A waitress-shaped robot's upper arm is a hollow cover round a steel tube, split into a front and a back half. This is the front half of the left arm. Turned half round, the same piece must serve as the back half of the right. Datum: column axis, x outward, heights from the floor.

- The torso ends at x 154 in an oval stub, about 160 mm high and 80 mm deep, its top near 1,234 mm.
- The forearm cover begins at a height of 950 mm, round, 65 mm across, centred at x 188.
- The two halves meet in the plane y 0.
- Discs on the tube locate the cover from inside, at heights of 944 to 956 and 1,040 to 1,046 mm.

It carries nothing but gets bumped. The joints should look like seams in a sleeve. 600 a year.

The shape has to blend a tall oval shoulder into a round sleeve, which calls for a smooth surface with no flat to fold. Vacuum-formed ABS with a nominal 3 mm wall does this with one simple tool.

The tool is raised, so the inner face is the accurate one. That matters because the discs bear on the inside. The wall is thinner toward the seam, where the sheet stretches most.

The outline swells to about x 240 at the shoulder, then narrows to 65 mm across at the elbow. The shell stops 0.5 mm short of torso and forearm, so neither rubs it. At the long seam it stops 0.08 mm short of the middle plane, which leaves room for adhesive. The seam lies in one plane, so the shell lifts straight off its tool, and the joint can be filled and painted over.

The part in build123d (millimetres):

```python
"""Upper arm shell A. A half of the left upper arm; turned round, it is the other half of the right one."""

import functools
import math
from build123d import *

X = Vector(1, 0, 0)
Z = Vector(0, 0, 1)
FRONT = -1
WALL = 3
SEAM = 0.08
SHOULDER_X = 154
ARM_GAP = 0.5
ELBOW_SEAM_Z = 950
SHOULDER_ROWS = [  # the last two of each row are the height and depth of the shoulder; the first four shape the chest, and aren't used here
    (1062, None, 111, 55, 1070, -4),
    (1076, None, 110, 55, 1078, 14),
    (1100, None, 109, 55, 1100, 27),
    (1145, None, 105, 55, 1140, 39),
    (1195, None, 95, 52, 1180, 42),
    (1222, None, 80, 46, 1208, 35),
    (1235, None, 66, 37, 1222, 25),
    (1242, 56, 48, 26, 1230, 16),
    (1244, 24, 22, 11, 1233, 7),
    (1245, 0, 0, 0, 1234, 0),
    (1246, -20, -20, -20, 1234, -20),
    (1247, -40, -40, -40, 1234, -40),
]
SHOULDER_FALL = 0.17
ARM_X, ARM_R = 188, 32.5
ARM_ROWS = [  # x, z of the inner edge; x, z of the outer edge; depth; how round the section is
    (158, 1070, 176, 1230, 42, 0),
    (160, 1069, 202, 1220, 42, 0.2),
    (162, 1066, 228, 1199, 42, 0.5),
    (162, 1060, 245, 1164, 41, 0.8),
    (161, 1050, 241, 1112, 39, 1),
    (158, 1028, 231, 1050, 36, 1),
    *((ARM_X - ARM_R, z, ARM_X + ARM_R, z, ARM_R, 1) for z in (995, 968, 941, 914)),
]
HEAD_Z = 1397


def smooth(points, steps):
    """Points on the cubic spline that a control polygon guides."""
    out = []
    for k in range((len(points) - 3) * steps + 1):
        i = min(k // steps, len(points) - 4)
        t = k / steps - i
        shares = ((1 - t) ** 3, 3 * t**3 - 6 * t * t + 4, -3 * t**3 + 3 * t * t + 3 * t + 1, t**3)
        out.append(tuple(sum(s * p[c] for s, p in zip(shares, points[i:i + 4])) / 6 for c in range(3)))
    return out


def tangent(line, k):
    a, b = line[max(k, 1)] - line[max(k, 1) - 1], line[min(k + 1, len(line) - 1)] - line[min(k + 1, len(line) - 1) - 1]
    return a * (b.length / a.length) + b * (a.length / b.length)


def surface(net, depth, steps):
    """Rows of points that lie at a depth under the surface which a control net guides."""
    columns = [[Vector(p) for p in smooth(column, steps)] for column in zip(*(smooth(row, steps) for row in net))]
    return [[p + tangent(columns[j], i).cross(tangent(row, j)).normalized() * depth for j, p in enumerate(row)] for i, row in enumerate(zip(*columns))]


def layer(net, near, far, ends, steps=3):
    """The wall between two depths under a surface, lofted; its first and last sections are square to ends."""
    sections, rows = [], list(zip(surface(net, near, steps), surface(net, far, steps)))
    for i, pair in enumerate(rows):
        if (square := {0: ends[0], len(rows) - 1: ends[1]}.get(i)) is not None:
            pair = [[p - square * (p - pair[0][0]).dot(square) for p in row] for row in pair]
        outer, inner = (Edge.make_spline(row, parameters=list(range(len(row)))) for row in pair)
        sections.append(Wire([outer, Edge.make_line(pair[0][-1], pair[1][-1]), inner, Edge.make_line(pair[1][0], pair[0][0])]))
    return Solid.make_loft(sections)


def half_space(side, x, z):
    """All in front of the seam, or behind it, between two x and two z."""
    return Solid.make_box(x[1] - x[0], 400, z[1] - z[0], Plane((x[0], min(side, 0) * 400 + side * SEAM, z[0])))


def shoulder(out, z):
    return z - out * SHOULDER_FALL * (z > 1200)


def arm_net(side):
    root = [(1068, -34), (1068, -18)] + [row[4:] for row in SHOULDER_ROWS]
    low, high, deepest = root[2][0], root[-3][0], max(d for _, d in root)
    turns = [math.radians(20 * k) for k in range(-2, 12)]
    swell = 3 / (2 + math.cos(turns[3]))  # a spline runs inside its control polygon
    net = [[(SHOULDER_X + out, side * d, shoulder(out, z)) for z, d in root] for out in (-36, -18, -4)]
    for xi, zi, xo, zo, depth, round_ in ARM_ROWS:
        shape = [((1 - round_) * (z - low) / (high - low) + round_ * (1 - swell * math.cos(t)) / 2, (1 - round_) * d / deepest + round_ * swell * math.sin(t)) for (z, d), t in zip(root, turns)]
        net.append([(xi + (xo - xi) * f, side * depth * d, zi + (zo - zi) * f) for f, d in shape])
    return [row[::side] for row in net]


@functools.cache
def arm_skin(side):
    return layer(arm_net(side), 0, WALL, (X, Z))


side = FRONT

with BuildPart() as shell:
    add(arm_skin(side))
    add(half_space(side, (SHOULDER_X + ARM_GAP, 400), (ELBOW_SEAM_Z + ARM_GAP, HEAD_Z)), mode=Mode.INTERSECT)

result = shell.part
```
